This is the frame and upper grip of a locking plier clamp, 100,000 a year, used in damp workshops. With the main pivot as datum (x rearward, y up), it holds a fixed jaw whose root is 6.4 mm thick, fills x −15 to 3.5 from above and has a 4.5 mm pocket, 0.8 mm deep, in each side at (−10.6, 6.1); a 6 mm moving jaw turns on a rivet at the datum with a 5.5 mm shank and 4.5 mm tenon, and a threaded bush with an 11 mm collar sits at x 79.5, y 2.2. A link's round tail, 5 mm thick and 3.6 mm in radius, enters from below and slides along y 2.2 from x 48 to 73, pushing up with 2.6 kN at x 50 while the bush pulls rearward with 5.5 kN; its 2.5 × 8 mm cross pin is pressed into it from the side at x 50.4 and must then stay captive, a spring hooks on near (38.6, 5.7), and the other handle's knuckle rises to y −5 near x 35.

The upward push bends the frame: 2.6 kN × 30 mm = 78 N·m at x 20. A channel pressed from 2.5 mm 16MnCr5 carries it; this steel welds to jaw and bush and hardens afterwards. The cheeks stand 6.4 mm apart, touch the jaw's root and are staked into its pockets. The back is slotted for the root.

By x 47.8 the channel has widened to a barrel, 8.6 mm inside, which gives the 8 mm pin 0.3 mm at each end. The narrow channel ahead stops the pin, and lips turned in below hold it up, leaving a 5.4 mm slot for the link. A 3.2 mm hole in one cheek lets the pin in. The flat roof, at y 5.9, is the tail's track.

The spring's lug is struck from the back and bent in by 45°, so it needs no extra piece. The lower edge stays at y −3.6 over the knuckle. Coined cross grooves, 0.25 mm deep at a 2 mm pitch, give grip.

CAD program (build123d, mm):

```python
"""Fixed handle, lying on its side: z runs across, and the upper cheek is the one at +z."""

from build123d import *

MAIN = Vector(0, 0)
AXIS_Y = 2.2
SHEET = 2
FRAME_T = 2.5  # the fixed handle's sheet
JAW_T = 6
GAP = JAW_T + 0.4
WIDTH, FRAME_W = GAP + 2 * SHEET, GAP + 2 * FRAME_T
MAIN_RIVET = (5.5, 4.5, 6.8, 1.8, FRAME_T)
SEAT_PLAY = 0.1
SCREW_X = 96
SCREW_L = 42
ROOT_X = 3.5
BACK_Y, END_X = 8.4, 79.5
OPEN_Y, LIP_Y = -17, -4.2  # the bottom where the channel is open, and where its lips turn in
FRONT = (OPEN_Y, FRAME_W)
POCKET = [(x, 11.4, *FRONT, 4.2, 5) for x in (-18, 2.5)]
BARREL = [(x, BACK_Y, LIP_Y, 13.6, 4.8, 6) for x in (47.8, 75.5)]
GRIP = [(30, BACK_Y, *FRONT, 5, 5), (44.8, BACK_Y, -8.6, FRAME_W, 5, 5), *BARREL, (END_X, 7.95, -3.55, 11.5, 5.6, 5.6)]
NECK = [POCKET[-1], *((x, top, *FRONT, r, 5) for x, top, r in ((8, 10.6, 4.3), (13.5, 9.5, 4.6), (19, 8.7, 4.8), (24.5, 8.45, 4.95))), GRIP[0]]
CHEEK = [(-16.7, 13, 0), (-15.3, 2.5, 40), (-11, -11.8, 9), (8, -5.9, 30), (32, -3.6, 100), (49, -3.6, 10),
         (55, -4.6, 10), (69, -4.6, 3), (73.5, -1.2, 4), (END_X + 2.5, LIP_Y, 0), (END_X + 2.5, 13, 0)]
DIMPLE, DIMPLE_D, DIMPLE_DEPTH, DIMPLE_DRAFT = Vector(-10.6, 6.1), 4.5, 0.8, 20
ACCESS_D = 3.2  # in the lower cheek: the pin is driven through it once the link is in
LUG_X, LUG_W, LUG_L, LUG_R, LUG_ANGLE = 33.5, FRAME_T, 5.2, 1, 45
GROOVE_W, GROOVE_DEPTH, GROOVE_PITCH, GROOVE_MARGIN = 0.6, 0.25, 2, 1.7
FIXED_PANEL = [(30.7, 12, 0), (30.7, -1.5, 2.5), (48.5, -1.5, 2), (52.5, 2.8, 2), (75.3, 1.8, 2.5), (75.3, 12, 0)]
LINK_T = 5
TAIL_R = 3.6
TAIL = Vector(SCREW_X - SCREW_L - TAIL_R, AXIS_Y)
SLOT = LINK_T + 0.4


def outline(corners):
    """The face inside the corners, each rounded to its radius."""
    with BuildSketch(mode=Mode.PRIVATE) as sketch:
        with BuildLine():
            FilletPolyline([c[:2] for c in corners], radius=[c[2] for c in corners], close=True)
        make_face()
    face = sketch.face()
    return face if face.normal_at().Z > 0 else -face


def seats(size, *centres):
    """A rivet's holes in a fork: the upper cheek takes its shank, the lower its tenon."""
    return [Pos(c) * Cylinder((diameter + SEAT_PLAY) / 2, WIDTH, align=(Align.CENTER, Align.CENTER, end), mode=Mode.PRIVATE)
            for c in centres for diameter, end in zip(size, (Align.MIN, Align.MAX))]


def dimples(width):
    """What the staking punches push in from both sides of this width."""
    with BuildPart(mode=Mode.PRIVATE) as pair:
        with BuildSketch(Plane.XY.offset(width / 2)), Locations(DIMPLE):
            Circle(DIMPLE_D / 2)
        extrude(amount=-DIMPLE_DEPTH, taper=DIMPLE_DRAFT)
        mirror(about=Plane.XY)
    return pair.part


def cross_grooves(panel):
    """The cross grooves of a grip, as prisms across the handle."""
    field = outline(panel)
    box = field.bounding_box()
    with BuildPart(mode=Mode.PRIVATE) as grooves:
        with BuildSketch():
            with Locations(box.center()), GridLocations(GROOVE_PITCH, 0, round(box.size.X / GROOVE_PITCH) - 1, 1):
                Rectangle(GROOVE_W, box.size.Y)
            offset(field, -GROOVE_MARGIN, mode=Mode.INTERSECT)
        extrude(amount=WIDTH, both=True)
    return grooves.part


def handle_form(inset, *stretches):
    """Stretches of the fixed handle's body, so much inside its outer face."""
    with BuildPart(mode=Mode.PRIVATE) as form:
        for rows in stretches:
            for x, top, bottom, width, upper, lower in rows:
                half, ends = width / 2 - inset, ((top - inset, upper - inset), (bottom + inset, lower - inset))
                with BuildSketch(Plane.YZ.offset(x)):
                    add(outline([(y, half, r) for y, r in ends] + [(y, -half, r) for y, r in reversed(ends)]))
            loft(ruled=rows is not NECK)
    return form.part


def spring_lug():
    """The lug that is struck in from the handle's back, and the window that it leaves."""
    with BuildPart(mode=Mode.PRIVATE) as lug:
        with BuildSketch():
            with BuildLine():
                bend = JernArc((LUG_X, BACK_Y - FRAME_T / 2), (1, 0), LUG_R + FRAME_T / 2, -LUG_ANGLE)
                PolarLine(bend @ 1, LUG_L, -LUG_ANGLE)
            trace(line_width=FRAME_T)
        extrude(amount=LUG_W / 2, both=True)
    window = Box(bend.length + LUG_L, 3 * FRAME_T, LUG_W, align=(Align.MIN, Align.CENTER, Align.CENTER), mode=Mode.PRIVATE)
    return lug.part, Pos(LUG_X, BACK_Y) * window


def fixed_channel(grip, cheek):
    """The fixed handle before the link's slot is cut and the cheeks are staked."""
    lug, window = spring_lug()
    with BuildPart(mode=Mode.PRIVATE) as channel:
        add(handle_form(0, POCKET, NECK, grip))
        add(handle_form(FRAME_T, POCKET, NECK, grip), mode=Mode.SUBTRACT)
        extrude(outline(cheek), WIDTH, both=True, mode=Mode.INTERSECT)
        # Coined grip
        field = outline(FIXED_PANEL)
        border = extrude(field - offset(field, -GROOVE_W, mode=Mode.PRIVATE), WIDTH, both=True, mode=Mode.PRIVATE)
        add(border + cross_grooves(FIXED_PANEL) - handle_form(GROOVE_DEPTH, grip), mode=Mode.SUBTRACT)
        # Slot for the jaw's root, spring lug and holes
        with Locations((ROOT_X + 0.1, BACK_Y)):
            Box(END_X, WIDTH, GAP, align=(Align.MAX, Align.CENTER, Align.CENTER), mode=Mode.SUBTRACT)
        add(window, mode=Mode.SUBTRACT)
        add(lug)
        add(seats(MAIN_RIVET, MAIN), mode=Mode.SUBTRACT)
        with Locations(TAIL):
            Cylinder(ACCESS_D / 2, WIDTH, align=(Align.CENTER, Align.CENTER, Align.MAX), mode=Mode.SUBTRACT)
    return channel.part


with BuildPart() as handle:
    add(fixed_channel(GRIP, CHEEK))
    # The lips leave a slot for the link; the cheeks are staked into the jaw's root.
    with Locations((END_X, AXIS_Y)):
        Box(END_X, WIDTH, SLOT, align=(Align.MAX, Align.MAX, Align.CENTER), mode=Mode.SUBTRACT)
    add(dimples(FRAME_W), mode=Mode.SUBTRACT)
    add(dimples(GAP))

result = handle.part
```
